A robot arm's mounting plate is bolted down through hollow steel beams, and each bolt would squash its beam. This part carries the clamping force through the beam instead. The beam is a rectangular tube 80 mm high and 40 mm wide with 3 mm walls, and the M10 bolt runs through its height on the centre line. Table sheet lies on the beam's top, and a nut bears on its underside, so nothing may stand proud. Each bolt is tightened to 20 kN. Four per machine make 240 a year.

A bolt at 20 kN would pull the beam's 3 mm walls together and then lose its tension. A plain steel tube between the two outer faces takes that load directly, so I saw it from S235 tube stock to the beam's full 80 mm.

The bore is 11.1 mm, which gives an M10 bolt 0.55 mm a side for the welded frame's errors. The outside is 15.9 mm. That leaves 102 mm² of section, and 20 kN makes 196 MPa, under the steel's 235. The margin is modest, so the tightening torque has to be kept to.

The sleeve passes through a 16 mm hole in both walls and is welded at each end. The welds are dressed flush, so that sheet and nut sit flat.

The model, in FreeCAD:

```python
"""Crush sleeve."""

import FreeCAD as App
import Part
from FreeCAD import Vector

TUBE_H = 80
CRUSH_SLEEVE = (11.1, 15.9)


def make_ring(inside, outside, length):
    """Washers, spacers and plain sleeves."""
    ring = Part.makeCylinder(outside / 2, length)
    return ring.cut(Part.makeCylinder(inside / 2, length))


result = make_ring(*CRUSH_SLEEVE, TUBE_H)
Part.show(result)
```
